This double gear of a small servo turns round a fixed hood that covers the motor's pinion. All heights are from the underside of its larger wheel.

- The hood is 6.5 mm across up to z = 1.8. A 3.5 mm boss goes on to z = 4.6, where the gear rests. A fixed 1.5 mm steel pin rises from it, and a stop lies at z = 10.95.
- Input at z = 0 to 1.8: nylon pinion, 10 teeth, module 0.3, 20°, shift +0.35, centre distance 9.3 mm, reduction 5.2 to 1, 6 N at stall.
- Output at z = 7.3 to 10.7: glass-filled wheel, 36 teeth, module 0.4, shift -0.19, tip diameter 15.05 mm, centre distance 9.3 mm, reduction 3.6 to 1, 22 N at stall.
- On that neighbouring axis a 7.25 mm pinion turns from z = 2.4 to 7.3.
- 550 rpm, greased, indoor air. Make 100,000 a year.

The hood stands where a normal hub would be, so the gear becomes a bell. Its inside is 7.2 mm wide at the mouth and 4.6 mm deep, which leaves 0.35 mm round the hood. With 1.2 mm walls it is 9.6 mm outside and clears the neighbouring pinion by nearly 0.9 mm.

The output pinion has ten teeth of module 0.4. At stall their roots see about 22 / (3.4 x 0.4 x 0.3) = 54 MPa. Damp nylon yields near 45 and acetal near 65, so acetal is chosen. It also wears well against the nylon pinion that drives it.

A 1.3 mm web closes the bell and runs on the boss. A 5.4 mm collar lifts the pinion's teeth to the height of their wheel. The 1.54 mm bore is 6.1 mm long, which keeps the wide wheel from tilting. One half of the mould forms both rows of teeth and the bore, so that they stay concentric.

The model, in build123d:

```python
"""Second gear. Wheel of stage 2 on a bell that covers the hood, under the pinion of stage 3."""

import math
from collections import namedtuple
from build123d import *

CORNER_R = 0.6
INSIDE_R = 0.35
LEAD_IN, TAPER = 0.3, 0.1  # chamfer of holes; draft of short round walls, on the radius
RUN = 0.04
Stage = namedtuple("Stage", "module pinion wheel pinion_shift wheel_shift addendum face backlash centres")
STAGE_1 = Stage(0.3, 10, 52, 0.35, -0.48, 1, 1, 0.06, 9.3)  # the nylon wheel is shifted further in than its pinion is out, as room to swell in damp air
STAGE_2 = Stage(0.3, 10, 52, 0.35, -0.35, 1, 1.8, 0.06, STAGE_1.centres)
STAGE_3 = Stage(0.4, 10, 36, 0.45, -0.19, 1, 3.4, 0.04, STAGE_1.centres)
STAGE_4 = Stage(0.5, 12, 33, 0.3, -0.3, 0.9, 4.5, 0.05, 11.25)
PRESSURE_ANGLE = 20
PINION_ADDENDUM, ROOT_CLEARANCE = 0.95, 0.3  # modules
DECK = 23.6
GAP = 0.4
WEB = 1.3
GEAR_1_Z = DECK + GAP
GEAR_2_Z = GEAR_1_Z + STAGE_1.face + GAP
GEAR_3_Z = GEAR_2_Z + STAGE_2.face + GAP
OUTPUT_Z = GEAR_3_Z + GAP / 2
GEAR_TOP = OUTPUT_Z + STAGE_4.face + GAP + STAGE_3.face
BELL_D, BELL_BORE, COLLAR_D = 9.6, 7.2, 5.4  # hub of gear 2
PIN_D = 1.5
HOOD_BOSS_TOP = 30
UP = (Align.CENTER, Align.CENTER, Align.MIN)


def polar(radius, degrees):
    return radius * math.cos(math.radians(degrees)), radius * math.sin(math.radians(degrees))


def circles(part, *places):
    """The round edges about z at these (radius, z)."""
    return [e for e in part.edges().filter_by(GeomType.CIRCLE) if any(math.dist((e.radius, e.arc_center.Z), place) < 0.01 for place in places)]


def gear_outline(stage, teeth, shift, addendum, dedendum, first_tooth, z):
    """Involute teeth with fully rounded roots; first_tooth is the angle of one tooth's middle."""
    module, angle, pitch = stage.module, math.radians(PRESSURE_ANGLE), 360 / teeth
    base = module * teeth / 2 * math.cos(angle)
    tip, root = module * (teeth / 2 + shift + addendum), module * (teeth / 2 + shift - dedendum)
    thickness = math.pi / 2 + 2 * shift * math.tan(angle) - stage.backlash / 2 / module

    def roll(radius):
        return math.acos(min(base / radius, 1))

    def half_tooth(radius):
        return math.degrees(thickness / teeth + math.tan(angle) - angle - math.tan(roll(radius)) + roll(radius))

    form = root  # where the root's arc runs into the flank without a corner
    for _ in range(10):
        half_gap = math.radians(pitch / 2 - half_tooth(form))
        slope = roll(form) + half_gap
        form = (root + form * math.sin(half_gap) * (1 - math.sin(slope)) / math.cos(slope)) / math.cos(half_gap)
    radii = [form + (tip - form) * k / 4 for k in range(5)]
    edges = []
    for middle in (first_tooth + k * pitch for k in range(teeth)):
        rising = [Vector(*polar(r, middle - half_tooth(r)), z) for r in radii]
        falling = [Vector(*polar(r, middle + half_tooth(r)), z) for r in reversed(radii)]
        edges += [Edge.make_spline(rising), Edge.make_three_point_arc(rising[-1], (*polar(tip, middle), z), falling[0]), Edge.make_spline(falling),
                  Edge.make_three_point_arc(falling[-1], (*polar(root, middle + pitch / 2), z), (*polar(form, middle + pitch - half_tooth(form)), z))]
    return Face(Wire(edges))


def pinion_outline(stage, toward, z=0):
    """The pinion of a stage, with a tooth toward its wheel."""
    return gear_outline(stage, stage.pinion, stage.pinion_shift, PINION_ADDENDUM, stage.addendum + ROOT_CLEARANCE, toward, z)


def wheel_outline(stage, toward, z=0):
    """The wheel of a stage, with a gap toward its pinion."""
    return gear_outline(stage, stage.wheel, stage.wheel_shift, stage.addendum, PINION_ADDENDUM + ROOT_CLEARANCE, toward + 180 / stage.wheel, z)


def funnel(d, upward):
    """The lead-in of a hole of diameter d that runs up or down from z = 0."""
    wide, narrow = d / 2 + LEAD_IN, d / 2 - LEAD_IN
    return Solid.make_cone(wide, narrow, 2 * LEAD_IN, Plane.XY if upward else Plane.XY.reverse())


face, height = STAGE_2.face, GEAR_TOP - GEAR_2_Z
inside, collar = HOOD_BOSS_TOP - GEAR_2_Z, height - STAGE_3.face - GAP
with BuildPart() as gear:
    extrude(wheel_outline(STAGE_2, 180), face)
    with Locations((0, 0, face)):
        Cone(BELL_D / 2, BELL_D / 2 - TAPER, inside + WEB - face, align=UP)
    fillet(gear.edges().group_by(Axis.Z)[-1], CORNER_R)
    with Locations((0, 0, inside + WEB)):
        Cylinder(COLLAR_D / 2, collar - inside - WEB, align=UP)
    extrude(pinion_outline(STAGE_3, 180, collar), height - collar)
    Cone(BELL_BORE / 2, BELL_BORE / 2 - TAPER, inside, align=UP, mode=Mode.SUBTRACT)
    fillet(circles(gear, (BELL_D / 2, face), (BELL_BORE / 2 - TAPER, inside)), INSIDE_R)
    Cylinder((PIN_D + RUN) / 2, height, align=UP, mode=Mode.SUBTRACT)
    with Locations((0, 0, inside)):
        add(funnel(PIN_D + RUN, True), mode=Mode.SUBTRACT)

result = gear.part
```
